Gas in a dry vacuum pump is trapped between this fixed spiral and one orbiting on a 4 mm radius. Datum: housing joint, on the shaft axis; x sideways, y up, z forward (mm).
- Orbiting wall: 4.35 thick, 36 high, 4.25 turns at pitch 17, outermost centreline radius 78. Flanks pass at 0.15, tips at 0.3. Its plate has radius 92; gas enters the channel past a flat on it, 78 from its centre, at 145° from x toward y.
- Sliding PTFE tip strips 2.2×2 on 2 mm sponge, squeezed 25%, renewed with hand tools.
- Housing: M8 at x±69.1, y±82.35; dowels 8 at y±107.5; chamber radius 98.5, static seal outside it. Cooling air passes through slots in its rim, radius 104 to 112, about 3 to 37° either side of the y axis, top and bottom.
- M24×1.5 fittings at z=50: exhaust x=−104, gas ballast y=104.
- Exhaust and blow-off valves at x=6 and −44: 14 mm pads seated at z=41, 48 mm caps at z=60, three M4 on radius 19.
- Cowl: M4 at ±(70, 57), z=62; thermal switch: M4 at (57, −70), z=62.
- Fan blowing from z=70.5.
- Water vapour, mild solvents.
- 3,000 a year.

The channel follows from the orbiting wall: 4.35 + 2 × (4 + 0.15) = 12.65 mm wide, which at 17 mm pitch leaves a fixed wall of 4.35 mm too. It is milled 36 mm deep into a forged 6061-T6 blank. The strips rub on its floor, so the part is hard anodised; die-casting alloy takes that layer poorly.

The wall's tip groove is 2.4 mm wide and 3.2 mm deep. With the 0.3 mm gap and a 2 mm strip, 1.5 mm remains for the 2 mm sponge: 25% squeeze. Every 50 mm the groove narrows to 2.12 mm and grips the strip.

The blow-off and ballast ports are 4 mm wide, less than the wall that passes over them, so they never open wide into two pockets. They are wider than the 2.2 mm strip, though: for about a seventh of each turn a little gas slips round it, through the 0.3 mm tip gap. One 12 mm drilling takes gas from both valves to the exhaust.

Behind the 8 mm floor, nine fins rise 18 mm into the fan's air. Two slots at the rim take levers, to lift the scroll off its dowels.

The model, in CadQuery:

```python
"""Fixed scroll."""

from math import atan2, cos, degrees, hypot, radians, sin
import cadquery as cq


def polar(r, angles):
    return [(r * cos(radians(a)), r * sin(radians(a))) for a in angles]


PITCHES = {3: 0.5, 4: 0.7, 5: 0.8, 6: 1, 8: 1.25, 24: 1.5, 58: 1.5}
PIN_SLIP = 0.03
FORGE_DRAFT, FORGE_STOCK = 3, 1.5
BOLT_R, DOWEL_D = 107.5, 8
SCROLL_SCREWS, DOWELS = polar(BOLT_R, (50, 130, 230, 310)), polar(BOLT_R, (90, 270))
MAIN_RING = (194, 2.5, 198, 3.3, 1.9)
PORT_RING = (26.5, 1.8, 26.8, 2.4, 1.35)
ORBIT, PITCH, WALL_H, OUTER_R, HALF_TURNS = 4, 17, 36, 78, 8.5
FLANK_GAP = 0.15
WALL = PITCH / 2 - ORBIT - FLANK_GAP
CHANNEL, MOUTH_ARC = PITCH - WALL, 75
TIP_GROOVE_W = 2.4
TIP_GROOVE_DEPTH = 3.2
FIXED_GROOVE_MORE = 195
PINCH_W, PINCH_R, PINCH_STEP = 2.12, 1.5, 50  # pinch points keep the seals in
FIXED_R, EAR_R, EAR_T, FIXED_T, FIN_TOP, VALVE_TOP = 104, 7.5, 12, 44, 62, 60
SCROLL_FINS, LEVER_SLOT_R, LEVER_SLOT_W, LEVER_SLOT_H = (20, 60, 116, 134, 240, 263, 286, 334, 357), 103, 12, 2.5
VALVES = VALVE, BLOW_OFF = (6, 0), (2 * PITCH - OUTER_R, 0)  # the blow-off valve keeps the gas load under 1.6 Nm, or 300 W, from 1 bar down
VALVE_SEAT = 41
VALVE_PORT_D = 10
POCKET_PORT_D = 4
VALVE_ROOM_D = 19
CAP_D = 48
CAP_SCREWS = polar(19, (90, 210, 330))
EXHAUST_WAY_D = 12
BALLAST_WAY_D = 6
BALLAST_PORT = (0, 34.5)
THERMAL_POST = (57, -70)
PORT_M = 24
PORT_L = 11
PORT_DEPTH = 16
PORT_Z = 50
PORT_SEAT = 104
CUT_BACK_W = 16
COWL_SCREWS = [(70, 57), (-70, -57)]


def posts(plane, places, d, height, taper=0):
    """Round bosses that rise from the plane."""
    return cq.Workplane(plane).pushPoints(places).circle(d / 2).extrude(height, taper=taper)


def holes(plane, places, d, depth):
    """Holes sunk into the face that the plane lies on."""
    return posts(plane, places, d, -depth)


def tapped(plane, places, m, depth):
    return holes(plane, places, m, depth).union(
        holes(plane, places, m - PITCHES[m], depth + 2 * PITCHES[m])
    )


def pad(plane, at, size, radius, height, taper, angle):
    """A block with round corners that rises from the plane, turned about the middle of the scroll."""
    outline = cq.Sketch().rect(*size).vertices().fillet(radius)
    return (
        cq.Workplane(plane)
        .pushPoints([at])
        .placeSketch(outline)
        .extrude(height, taper=taper)
        .rotate((0, 0, 0), (0, 0, 1), angle)
    )


def ring_groove(plane, ring):
    inside, width, depth = ring[2:]
    return cq.Workplane(plane).circle(inside / 2 + width).circle(inside / 2).extrude(-depth)


def top(z):
    return cq.Plane((0, 0, z), (1, 0, 0), (0, 0, 1))


def under(z):
    """A face that looks down; its y runs the other way."""
    return cq.Plane((0, 0, z), (1, 0, 0), (0, 0, -1))


def spiral_line(more=0):
    """The middle of the orbiting wall, from the inside outward; more: degrees added to its outer end."""
    arcs = []
    for k in range(int(HALF_TURNS), -3, -1):
        start, end = max(0, 180 * (k + 1 - HALF_TURNS)), min(180, 180 * (k + 1) + more)
        if end > start:
            angles = [k % 2 * 180 - a for a in (start, (start + end) / 2, end)]
            points = polar(OUTER_R - k * PITCH / 2, angles)
            arcs.append(cq.Edge.makeThreePointArc(*[cq.Vector(k % 2 * PITCH / 2 + x, y, 0) for x, y in points]))
    return cq.Wire.assembleEdges(arcs)


def spiral(width, height, more=0):
    outline = spiral_line(more).offset2D(width / 2)
    return cq.Workplane("XY").newObject(outline).toPending().extrude(height)


def tip_groove(more=0):
    """The groove of a tip seal with its pinch points."""
    line, aside = spiral_line(more), PINCH_W / 2 + PINCH_R
    length = line.Length()
    shares = [s / length for s in range(10, int(length) - 25, PINCH_STEP)]
    pinches = [
        line.positionAt(u) + line.tangentAt(u).cross(cq.Vector(0, 0, way)) * aside
        for u in shares
        for way in (-1, 1)
    ]
    return spiral(TIP_GROOVE_W, TIP_GROOVE_DEPTH, more).cut(
        posts(top(0), pinches, 2 * PINCH_R, TIP_GROOVE_DEPTH)
    )


def opposite(body):
    """From the orbiting wall to the fixed one."""
    return body.rotate((PITCH / 4, 0, 0), (PITCH / 4, 0, 1), 180)


EXHAUST_SEAT = cq.Plane((-PORT_SEAT, 0, PORT_Z), (0, 1, 0), (-1, 0, 0))
BALLAST_SEAT = cq.Plane((0, PORT_SEAT, PORT_Z), (0, 0, 1), (0, 1, 0))


def channel():
    return (
        spiral(CHANNEL, WALL_H, MOUTH_ARC)
        .union(cq.Workplane("XY").circle(2 * PITCH).extrude(WALL_H))
        .cut(opposite(spiral(WALL, WALL_H)))
    )


def fixed_scroll_forging():
    parting, flange = top(-FORGE_STOCK), EAR_T + 2 * FORGE_STOCK
    part = posts(parting, [(0, 0)], 2 * FIXED_R, FIXED_T + FORGE_STOCK, FORGE_DRAFT)
    for x, y in [*SCROLL_SCREWS, *DOWELS, (LEVER_SLOT_R - 1, 0)]:
        ear = (
            cq.Workplane(parting)
            .pushPoints([(0.95 * x, 0.95 * y)])
            .slot2D(0.1 * hypot(x, y) + 2 * EAR_R, 2 * EAR_R, degrees(atan2(y, x)))
            .extrude(flange, taper=FORGE_DRAFT)
        )
        part = part.union(ear)
    valves = (
        cq.Workplane(top(FIXED_T))
        .pushPoints([((VALVE[0] + BLOW_OFF[0]) / 2, 0)])
        .slot2D(VALVE[0] - BLOW_OFF[0] + CAP_D + 3, CAP_D + 3)
        .extrude(VALVE_TOP - FIXED_T + FORGE_STOCK, taper=FORGE_DRAFT)
    )
    part = part.union(valves)
    part = part.union(
        posts(top(FIXED_T), [*COWL_SCREWS, THERMAL_POST], 17, FIN_TOP - FIXED_T + FORGE_STOCK, FORGE_DRAFT)
    )
    for angle in SCROLL_FINS:
        part = part.union(pad(top(FIXED_T), (72, 0), (52, 6.4), 3, FIN_TOP - FIXED_T, FORGE_DRAFT, angle))
    for angle in (90, 180):  # ribs and bosses that carry the ballast and exhaust drillings
        part = part.union(pad(top(FIXED_T), (50, 0), (80, 21), 3, VALVE_TOP - FIXED_T - 0.5, FORGE_DRAFT, angle))
        part = part.union(pad(parting, (92, 0), (34, 47), 6, PORT_Z + 18 + FORGE_STOCK, FORGE_DRAFT, angle))
    return part


part = fixed_scroll_forging()
part = part.cut(cq.Workplane("XY").rect(4 * FIXED_R, 4 * FIXED_R).extrude(-2 * FORGE_STOCK))
part = part.cut(channel())
part = part.cut(opposite(tip_groove(FIXED_GROOVE_MORE)))
part = part.cut(posts(top(EAR_T), SCROLL_SCREWS, 16, FIXED_T))
part = part.cut(holes(top(EAR_T), SCROLL_SCREWS, 8.5, EAR_T))
part = part.cut(holes(under(0), DOWELS, DOWEL_D + PIN_SLIP, 10))
part = part.cut(ring_groove(under(0), MAIN_RING))
lever_slots = (  # two levers lift it off evenly
    cq.Workplane("XY")
    .pushPoints([(LEVER_SLOT_R + LEVER_SLOT_W, 0), (-LEVER_SLOT_R - LEVER_SLOT_W, 0)])
    .slot2D(2 * LEVER_SLOT_W, LEVER_SLOT_W)
    .extrude(LEVER_SLOT_H)
)
part = part.cut(lever_slots)
cut_back = (  # the ballast boss is cut back from the air slots
    cq.Workplane(BALLAST_SEAT)
    .pushPoints([(0, -CUT_BACK_W), (0, CUT_BACK_W)])
    .rect(3 * PORT_Z, CUT_BACK_W)
    .extrude(6)
)
part = part.cut(cut_back)
part = part.cut(posts(top(FIN_TOP), [*COWL_SCREWS, THERMAL_POST], 18, 2))
part = part.cut(tapped(top(FIN_TOP), [*COWL_SCREWS, THERMAL_POST], 4, 10))
# exhaust and blow-off valve, both on the exhaust drilling; ports in the channel are narrower than the wall that passes over them
for at, port in zip(VALVES, (VALVE_PORT_D, POCKET_PORT_D)):
    valve = cq.Plane((*at, VALVE_TOP), (1, 0, 0), (0, 0, 1))
    part = part.cut(posts(valve, [(0, 0)], 54, 2))
    for d, floor in ((VALVE_ROOM_D, VALVE_SEAT), (VALVE_PORT_D, VALVE_SEAT - 1.5), (port, WALL_H)):
        part = part.cut(holes(valve, [(0, 0)], d, VALVE_TOP - floor))
    part = part.cut(ring_groove(valve, PORT_RING))
    part = part.cut(tapped(valve, CAP_SCREWS, 4, 8))
# side ports and their drillings
for seat, d, depth in (
    (EXHAUST_SEAT, EXHAUST_WAY_D, PORT_SEAT + 2),
    (BALLAST_SEAT, BALLAST_WAY_D, PORT_SEAT - BALLAST_PORT[1] + 2),
):
    part = part.cut(posts(seat, [(0, 0)], 40, 5))
    part = part.cut(ring_groove(seat, PORT_RING))
    part = part.cut(holes(seat, [(0, 0)], PORT_M, PORT_L + 2.5))
    part = part.cut(holes(seat, [(0, 0)], PORT_M - PITCHES[PORT_M], PORT_DEPTH))
    part = part.cut(holes(seat, [(0, 0)], d, depth))
part = part.cut(holes(top(PORT_Z), [BALLAST_PORT], POCKET_PORT_D, PORT_Z - WALL_H))

result = part
```
